The raised front foot of an outdoor dinosaur figure has to look planted on a boulder, though a steel post behind the boulder carries the weight. Measure from the post's axis at ground level. The post is a 101.6 mm square tube that runs on up into the leg, and it is already bolted in place when the foot goes on. Below 770 mm it wears a sleeve, a square with well-rounded corners: 132 mm across its flats and 148 mm across its corners at the top, 146 and 155 mm at 500 mm height. The leg's hide ends at 1,070 mm, in an oval about 390 mm long and 340 mm wide, from 255 mm ahead of the post's axis to 135 mm behind it. The boulder's top lies near 500 mm, from 310 to 980 mm ahead of the post. Three big front claws and one small inner claw each come on a 9.525 mm rod that needs 70 mm of depth. The foot bears no load. Build 20 a year.

The foot is only a cover, so it is soft coated foam, cast in one reusable mould with slides for the hollows.

It cannot drop over a post that is bolted below and joined to the leg above. The heel therefore has a 2 mm slit from its top down to about 680 mm; below that the passage breaks out of the heel, and the sleeve shows behind the foot. The foot is opened there, pushed on from the front and glued shut. Inside, a square passage fits the post, and a rounded one clears its sleeve by 1 mm.

Three front toes reach about 1 m ahead of the post, across the boulder's top, and spread at 20, 2 and -14 degrees with webs between them. The fourth is short and points inward. Raised bands every 46 mm or so give the toes their scaly upper face.

The sole is hollow, and a 40 mm groove runs under each front toe, which saves foam where nobody looks. Each toe ends in a 9.7 mm hole, 70 mm deep, for its claw's rod.

The part in FreeCAD (millimetres):

```python
"""Right foot hide. The post's axis stands at x = -490, y = 540, and z = 0 is the ground; ahead is -x, and inward is -y."""

import math
import FreeCAD as App
import Part
from FreeCAD import Vector

LEG_Y = 540
RIGHT_FOOT_ROWS = [
    (-745, 1070, -355, 1070, 170, 2.1, 2.1, 0, 540), (-745, 960, -338, 960, 180, 2.2, 2.2, 0, 540), (-850, 830, -360, 830, 192, 2.4, 2.2, 0.05, 540),
    (-1070, 700, -410, 700, 212, 2.6, 2.2, 0.15, 540), (-1290, 600, -490, 600, 228, 2.8, 2.2, 0.22, 540), (-1330, 510, -560, 510, 210, 2.8, 2.2, 0.22, 540)]
RIGHT_ANKLE = (-540, LEG_Y)
RIGHT_TOES = [
    (20, [(135, 1040, 44), (180, 945, 56), (325, 800, 66), (555, 700, 76), (755, 630, 86), (900, 590, 84)]),
    (2, [(152, 1040, 44), (198, 952, 56), (350, 812, 66), (612, 698, 76), (812, 628, 86), (958, 594, 86)]),
    (-14, [(132, 1040, 42), (186, 938, 54), (338, 788, 62), (588, 664, 70), (815, 588, 76), (970, 540, 74)])]
RIGHT_DEW_TOE = (84, [(135, 1020, 30), (175, 930, 44), (205, 820, 48), (222, 735, 42)])
SCUTE_PITCH, SCUTE_RISE, TOE_WEB = 46, 12, 1
POST_ROWS = [(770, 66, 3), (620, 68, 2.7), (500, 73, 2.4), (400, 84, 2.1)]
FOOT_SCALE = 34
TOE_SCALE = 24
PEBBLE = 0.07  # roughness of the hide's scales, as a share of their width
SEAT_OVER = 12
TOE_CLAW_ROD = (9.525, 45, 70)
HEEL_SLIT = 2
SOLE_ROOMS = [  # z, front, rear, half width at the ball and at the heel
    (980, -695, -590, 96, 90), (700, -1000, -588, 140, 94), (590, -1230, -586, 172, 96), (190, -1240, -582, 176, 98)]
TOE_GROOVE = 40
LEG = (101.6, 101.6, 4)
RIGHT_LEG_LINE = [(-490, 930), (-490, 1560)]


class Random:
    """Repeatable chance for the roughness of the hide: a Mersenne Twister, seeded with a small whole number."""

    def __init__(self, seed):
        state = [19650218]
        for i in range(1, 624):
            state.append((1812433253 * (state[-1] ^ (state[-1] >> 30)) + i) & 0xFFFFFFFF)
        i = 1
        for k in range(624 + 623):
            before = state[i - 1] ^ (state[i - 1] >> 30)
            if k < 624:
                state[i] = ((state[i] ^ (before * 1664525)) + seed) & 0xFFFFFFFF
            else:
                state[i] = ((state[i] ^ (before * 1566083941)) - i) & 0xFFFFFFFF
            i += 1
            if i == 624:
                state[0] = state[623]
                i = 1
        state[0] = 0x80000000
        self.state, self.place = state, 0

    def word(self):
        state, i = self.state, self.place
        y = (state[i] & 0x80000000) | (state[(i + 1) % 624] & 0x7FFFFFFF)
        state[i] = y = state[(i + 397) % 624] ^ (y >> 1) ^ (0x9908B0DF if y & 1 else 0)
        self.place = (i + 1) % 624
        y ^= y >> 11
        y ^= (y << 7) & 0x9D2C5680
        y ^= (y << 15) & 0xEFC60000
        return y ^ (y >> 18)

    def uniform(self, a, b):
        high, low = self.word() >> 5, self.word() >> 6
        return a + (b - a) * ((high * 67108864 + low) / 9007199254740992)


def sind(a):
    return math.sin(math.radians(a))


def cosd(a):
    return math.cos(math.radians(a))


def polar(r, a, at=(0, 0)):
    return (at[0] + r * cosd(a), at[1] + r * sind(a))


def heading(a, b):
    return math.degrees(math.atan2(b[1] - a[1], b[0] - a[0]))


def mix(a, b, t):
    return tuple(u + (v - u) * t for u, v in zip(a, b))


def cross(u, v):
    return (u[1] * v[2] - u[2] * v[1], u[2] * v[0] - u[0] * v[2], u[0] * v[1] - u[1] * v[0])


def pairwise(items):
    return zip(items, items[1:])


def running(steps):
    """The distance run at the start and after each step."""
    run = [0]
    for step in steps:
        run.append(run[-1] + step)
    return run


def step_at(run, d):
    """The number of the step that holds distance d."""
    return min(sum(v <= d for v in run), len(run) - 1) - 1


def row_at(rows, s):
    """The section at row number s, on curves that pass through the rows and never overshoot them."""
    k = min(int(s), len(rows) - 2)
    t = s - k
    step = lambda i: math.dist(rows[i][:5], rows[i + 1][:5])
    rate = lambda i: [(v - u) / step(i) for u, v in zip(rows[i], rows[i + 1])]
    slope = lambda i: [2 * p * q / (p + q) if p * q > 0 else 0 for p, q in zip(rate(max(i - 1, 0)), rate(min(i, len(rows) - 2)))]
    return tuple((1 + 2 * t) * (1 - t) ** 2 * a + t * t * (3 - 2 * t) * b + step(k) * t * (1 - t) * ((1 - t) * p - t * q)
                 for a, b, p, q in zip(rows[k], rows[k + 1], slope(k), slope(k + 1)))


def half_section(row, side, shares):
    """Points on one side of a section, at shares of the way from its upper to its lower edge."""
    xa, za, xb, zb, width, upper, lower, egg, y = row
    fine = []
    for k in range(61):
        c, s = math.cos(k * math.pi / 60), math.sin(k * math.pi / 60) * (k < 60)
        n = upper if c > 0 else lower
        r = (abs(c) ** n + s ** n) ** (-1 / n)
        x, z = mix((xb, zb), (xa, za), (1 + r * c) / 2)
        fine.append((x, y + side * width * r * s * (1 + egg * r * c), z))
    run = running(math.dist(a, b) for a, b in pairwise(fine))
    spots = [(step_at(run, f * run[-1]), f * run[-1]) for f in shares]
    return [mix(fine[i], fine[i + 1], (d - run[i]) / (run[i + 1] - run[i])) for i, d in spots]


def scales(rows, size, side, pebble=PEBBLE, scute=0):
    """One side of the hide as courses of scale corners. With scute, the upper face is banded at that pitch."""
    fine = [(len(rows) - 1) * k / 200 for k in range(201)]
    sections = [row_at(rows, s) for s in fine]
    run = running(math.hypot((math.dist(a[:2], b[:2]) + math.dist(a[2:4], b[2:4])) / 2, 0.7 * (a[4] - b[4])) for a, b in pairwise(sections))
    count, chance, courses = max(round(run[-1] / (scute / 3 or 0.87 * size)), 3), Random(len(rows)), []
    for i in range(count + 1):
        k = step_at(run, run[-1] * i / count)
        s = fine[k] + (fine[k + 1] - fine[k]) * (run[-1] * i / count - run[k]) / (run[k + 1] - run[k])
        row = row_at(rows, s)
        girth = sum(math.dist(a, b) for a, b in pairwise(half_section(row, side, [j / 12 for j in range(13)])))
        n = 8 if scute else max(round(girth / size), 4)
        shares = [0, *((j + 0.5) / n for j in range(n)), 1] if i % 2 and 0 < i < count and not scute else [j / n for j in range(n + 1)]
        points = half_section(row, side, shares)
        if 0 < i < count:
            ahead, raised = half_section(row_at(rows, s + 0.01), side, shares), []
            for j, p in enumerate(points):
                u = [b - a for a, b in zip(p, ahead[j])]
                v = [b - a for a, b in zip(points[j - 1], points[j + 1])] if 0 < shares[j] < 1 else (0, side * (1 - 2 * shares[j]), 0)
                normal = cross(u, v)
                outward = sum(a * (b - c) for a, b, c in zip(normal, p, mix(points[0], points[-1], 0.5)))
                rise = pebble * size * chance.uniform(-1, 1) * (0 < shares[j] < 1)
                if scute and shares[j] < 0.42:
                    rise += SCUTE_RISE * scute / SCUTE_PITCH * (-0.3, 0.7, 1)[i % 3] * min(1, 4.5 * (0.42 - shares[j]))
                raised.append(tuple(a + b * rise / math.copysign(math.hypot(*normal), outward) for a, b in zip(p, normal)))
            points = raised
        courses.append(points)
    return courses


def stitch(courses):
    """The triangles between neighbouring courses."""
    for a, b in pairwise(courses):
        sa, sb = (running(math.dist(p, q) for p, q in pairwise(c)) for c in (a, b))
        i = j = 0
        while i < len(a) - 1 or j < len(b) - 1:
            if j == len(b) - 1 or i < len(a) - 1 and (sa[i] + sa[i + 1]) / sa[-1] <= (sb[j] + sb[j + 1]) / sb[-1] + 1e-6:
                yield a[i], a[i + 1], b[j]
                i += 1
            else:
                yield a[i], b[j + 1], b[j]
                j += 1


def round_rows(line, under):
    """Rows of a round limb along a line of (x, z, radius)."""
    rows = []
    for k, (x, z, r) in enumerate(line):
        a, b = line[max(k - 1, 0)], line[min(k + 1, len(line) - 1)]
        dx, dz = (r * (v - u) / math.dist(a[:2], b[:2]) for u, v in zip(a[:2], b[:2]))
        rows.append((x + dz, z - dx, x - dz, z + dx, r, 2.3, under, 0, 0))
    return rows


def ring(row, sides=8, side=-1):
    return half_section(row, side, [k / sides for k in range(sides + 1)])


def facet(corners):
    """A flat face."""
    points = [Vector(*p) for p in corners]
    return Part.Face(Part.makePolygon(points + points[:1]))


def solid_of(polygons):
    return Part.Solid(Part.Shell([facet(p) for p in polygons]))


def closed(left, right):
    """The solid inside two sides of courses."""
    rims = [left[i] + right[i][-2:0:-1] for i in (0, -1)]
    return solid_of([*stitch(left), *stitch(right), *rims])


def sculpt(rows, size, **how):
    """A body whose right side is the mirror of its left."""
    left, middle = scales(rows, size, -1, **how), rows[0][8]
    mirrored = lambda points: [(x, 2 * middle - y, z) for x, y, z in points]
    half = list(stitch(left))
    ends = [rim + mirrored(rim[-2:0:-1]) for rim in (left[0], left[-1])]
    return solid_of([*half, *map(mirrored, half), *ends])


def room(rings):
    return closed(rings, [[(x, -y, z) for x, y, z in r] for r in rings])


def prism(outline, y0, y1):
    """An outline in x and z, drawn across from y0 to y1."""
    return facet([(x, y0, z) for x, z in outline]).extrude(Vector(0, y1 - y0, 0))


def carved(body, *tools):
    """The body less the tools, without the crumbs that they cut loose."""
    return max(body.cut(list(tools)).Solids, key=lambda s: s.Volume)


def fused(body, *others):
    return body.fuse(list(others)).Solids[0]


def toe_line(line):
    return [(-distance, z, r) for distance, z, r in line]


def at_ankle(shape, turn):
    """A shape drawn along -x from the ankle, turned to its toe's heading."""
    shape.Placement = App.Placement(Vector(*RIGHT_ANKLE, 0), App.Rotation(Vector(0, 0, 1), turn))
    return shape


def foot_outside():
    """Ankle and sole, four toes, the webs between the front three, and the root of the dew toe."""
    rows = RIGHT_FOOT_ROWS
    spines = [[(*polar(d, 180 + turn, RIGHT_ANKLE), z + 4) for d, z, _ in (*line[:4], mix(*line[3:5], TOE_WEB))] for turn, line in RIGHT_TOES]
    under = lambda p: (*p[:2], rows[-1][1] + 12)
    gaps = [[(a, mix(a, b, 0.9)) for a, b in zip(outer, spines[1])] for outer in spines[::2]]
    webs = [closed([[under(a), a, b, under(b)] for a, b in gap], [[under(a), under(b)] for a, b in gap]) for gap in gaps]
    turn, line = RIGHT_DEW_TOE
    root = at_ankle(sculpt(round_rows([(35 - 0.9 * d, z - 18, r) for d, z, r in line], 4), TOE_SCALE, pebble=0.03), turn)
    toes = [at_ankle(sculpt(round_rows(toe_line(line), 3), TOE_SCALE, pebble=0.03, scute=SCUTE_PITCH), turn)
            for turn, line in [*RIGHT_TOES, RIGHT_DEW_TOE]]
    return fused(sculpt(rows, FOOT_SCALE), *webs, root, *toes)


def foot_rooms():
    """The way for the post and its sleeve, the hollow of the sole, a groove under each of the front three toes, and the slit in the heel."""
    x, half = RIGHT_LEG_LINE[0][0], LEG[0] / 2
    shaft = Part.makeBox(2 * half, 2 * half, 1000, Vector(x - half, LEG_Y - half, 200))
    sole = room([[(front, 0, z), (front + 20, -0.65 * wide, z), (0.65 * front + 0.35 * rear, -wide, z), (rear - 35, -heel, z), (rear, -0.5 * heel, z), (rear, 0, z)]
                 for z, front, rear, wide, heel in SOLE_ROOMS])
    sole.translate(Vector(0, LEG_Y, 0))
    grooves = []
    for turn, line in RIGHT_TOES:
        spine = [p[:2] for p in toe_line([*line[2:-1], mix(*line[-2:], 0.1)])]
        grooves.append(at_ankle(prism([(spine[0][0], 210), *spine, (spine[-1][0], 210)], -TOE_GROOVE / 2, TOE_GROOVE / 2), turn))
    slit = Part.makeBox(400, HEEL_SLIT, 1000, Vector(x, LEG_Y + HEEL_SLIT, 200))
    sleeve_room = room(post_rings([(z + 1, r + 1, n) for z, r, n in POST_ROWS]))
    sleeve_room.translate(Vector(x, LEG_Y, 0))
    return [shaft, sole, *grooves, slit, sleeve_room]


def claw_holes():
    """Drilled seats for the claws, each along the end of its toe."""
    holes, depth = [], TOE_CLAW_ROD[2]
    for turn, line in [*RIGHT_TOES, RIGHT_DEW_TOE]:
        line = toe_line(line)
        a = heading(line[-2], line[-1])
        tip, way = Vector(line[-1][0], 0, line[-1][1]), Vector(cosd(a), 0, sind(a))
        hole = Part.makeCylinder(claw_bore(TOE_CLAW_ROD) / 2, depth + SEAT_OVER)
        hole.Placement = App.Placement(Vector(*RIGHT_ANKLE, 0), App.Rotation(Vector(0, 0, 1), turn)) * App.Placement(
            tip - way * depth, App.Rotation(Vector(0, 0, 1), way))
        holes.append(hole)
    return holes


def post_rings(rows):
    return [ring((-r, z, r, z, r, fullness, fullness, 0, 0), sides=16) for z, r, fullness in rows]


def claw_bore(rod):
    return round(rod[0] + 0.17, 1)


result = carved(foot_outside(), *foot_rooms(), *claw_holes())
Part.show(result)
```
